One of a robot's two hands must sit higher than its wrist would place it, and this piece makes up the height. The datum is the wrist flange's top face, on the wrist's axis. The flange is 55.96 mm across, with four M4 threads on a 44 mm circle from 75° and a 3 mm dowel at 139°, long enough to reach into the hand. The hand's underside belongs 11 mm up, with a socket 56 mm across and 3 mm deep; its screws run right through to the flange, and three levelling screws on the same circle, at 99°, 209° and 319°, push down. A vacuum fitting 10 mm across hangs through the middle. The forearm's top is 9 mm below the datum, and turns against this piece. It carries about 5.5 N m of tilt and, if the hand is blocked, 6.7 N m of torque. 300 a year.

Every face of this piece is round about one axis, so I turn it from 6061-T6, drill the screw and dowel holes and nickel-plate it.

It repeats the wrist's own interface higher up. Below, a socket 56 mm across and 6 mm deep slips over the flange. Above, a 55.96 mm spigot 3 mm high enters the hand. Both ends are therefore centred without extra pins, and the one long dowel sets the angle through a reamed hole.

The outside is 62 mm across, which leaves a 3 mm wall round the socket. That wall ends 3 mm above the forearm, so it cannot rub.

Between flange and hand stand 14 mm of solid metal, broken only by the holes and a 14 mm bore that clears the vacuum fitting by 2 mm. The levelling screws press on its flat top. The spigot is as high as the hand's socket is deep, so before levelling the hand may rest on either face; both are square to the axis.

CAD program (CadQuery, mm):

```python
"""Wrist spacer. z = 0 is its lower rim, 6 mm below the top face of the wrist flange."""

import cadquery as cq

CLEARANCE = {3: 3.4, 4: 4.5, 5: 5.5, 6: 6.6, 8: 9}
SLIP = 0.02
FIT = 0.04
LEAD, EDGE = 0.5, 0.8  # lead-in and outer chamfers
FORE_Z = 670
WRIST_BORE = 14
WRIST_FLANGE = 56
WRIST_TOP = 39
HAND_Z = 703
SPACER_D = 62
HOLDER_Z = 720
HAND_CIRCLE, HAND_CLOCK, HAND_DOWEL_ANGLE = 44, 75, 139

WRIST_SOCKET = FORE_Z + WRIST_TOP - HAND_Z
SPACER_PILOT = 3

top, pilot = HOLDER_Z - HAND_Z, (WRIST_FLANGE - FIT) / 2
dowel = 3 + SLIP

# Outer body
body = (
    cq.Workplane("XY")
    .circle(SPACER_D / 2)
    .extrude(top)
    .faces(">Z").edges().chamfer(LEAD)
    .faces("<Z").edges().chamfer(EDGE)
)

# Pilot and bore
body = (
    body.faces(">Z").workplane()
    .circle(pilot)
    .extrude(SPACER_PILOT)
    .faces(">Z").workplane()
    .hole(WRIST_BORE)
    .faces(">Z").edges().chamfer(LEAD)
)

# Socket for the wrist flange
body = (
    body.faces("<Z").workplane()
    .circle(WRIST_FLANGE / 2)
    .cutBlind(-WRIST_SOCKET)
    .faces("<Z").edges(cq.selectors.RadiusNthSelector(0)).chamfer(LEAD)
)

# Hand screws and dowel
result = (
    body.faces(">Z").workplane()
    .polarArray(HAND_CIRCLE / 2, HAND_CLOCK, 360, 4)
    .hole(CLEARANCE[4])
    .faces(">Z").workplane()
    .polarArray(HAND_CIRCLE / 2, HAND_DOWEL_ANGLE, 360, 1)
    .cskHole(dowel, dowel + 0.6, 90)
)
```
